At the tail of a quadcopter, a small plate holds down the battery socket's collar and steadies the arming switch. It lies 3 mm above the upper deck.

Datum: the craft's centreline, midway between the two fixing screws; x aft, y right, in mm.
- M3 fixing screws stand up from the deck at (±13, 24.5), with 3 mm spacers.
- The collar, 26 × 15 with 2 mm corners, rises through the plate at (2, 13). Its 3 mm thick flange, 30 × 16, must be trapped below.
- The switch's threaded bush, 6.35 in diameter, comes up at (1, -21). A 3 mm thick nut holds it to the deck and carries the plate; a second nut goes on top.
- The battery ends at x = -24.
- Unplugging pulls the socket up with about 50 N.
- Needed: 150 a year, for dry outdoor use.

Three fixings are already there: two screws on one side of the socket and the switch's bush on the other. The plate spans them, so the switch nut doubles as its third clamp.

The opening is 26.4 × 15.4 mm, 0.2 mm clear of the collar all round. It traps the flange by 1.8 mm at each end. Holes of 3.3 mm take the screws and one of 6.5 mm takes the bush.

Unplugging bends the plate most beside the opening, where 9.6 mm of width remains: 430 N mm / 6.4 mm³ = 67 MPa in 2 mm sheet. Phenolic laminate takes 100 MPa or more, costs little and insulates beside the battery contacts.

The plate is 36 × 58 mm with 3 mm corners, and stops 6 mm short of the battery. All cuts go straight through, so it is routed in one setting. Its weak spots are the web aft of the socket, 2.8 mm, and the 2 mm or so between the opening and the aft screw hole.

The model, in CadQuery:

```python
"""Tail plate."""

import cadquery as cq

M3_CLEAR = 3.3
PLATE_T = 2
TAIL_X = 143
TAIL_SIZE = (36, 58)
TAIL_SCREWS = [(TAIL_X - 13, 24.5), (TAIL_X + 13, 24.5)]  # to the right of the socket
SWITCH_AT = (144, -21)
SOCKET_AT = (145, 13)
COLLAR_SIZE = (26, 15)
SMA_HOLE = 6.5

collar = (
    cq.Workplane("XY")
    .center(SOCKET_AT[0] - TAIL_X, SOCKET_AT[1])
    .rect(COLLAR_SIZE[0] + 0.4, COLLAR_SIZE[1] + 0.4)
    .extrude(PLATE_T)
    .edges("|Z")
    .fillet(2.2)
)

plate = (
    cq.Workplane("XY")
    .rect(*TAIL_SIZE)
    .extrude(PLATE_T)
    .edges("|Z")
    .fillet(3)
    .cut(collar)
)

screws = (
    cq.Workplane("XY")
    .pushPoints([(x - TAIL_X, y) for x, y in TAIL_SCREWS])
    .circle(M3_CLEAR / 2)
    .extrude(PLATE_T)
)
switch = (
    cq.Workplane("XY")
    .center(SWITCH_AT[0] - TAIL_X, SWITCH_AT[1])
    .circle(SMA_HOLE / 2)
    .extrude(PLATE_T)
)

result = plate.cut(screws).cut(switch)
```
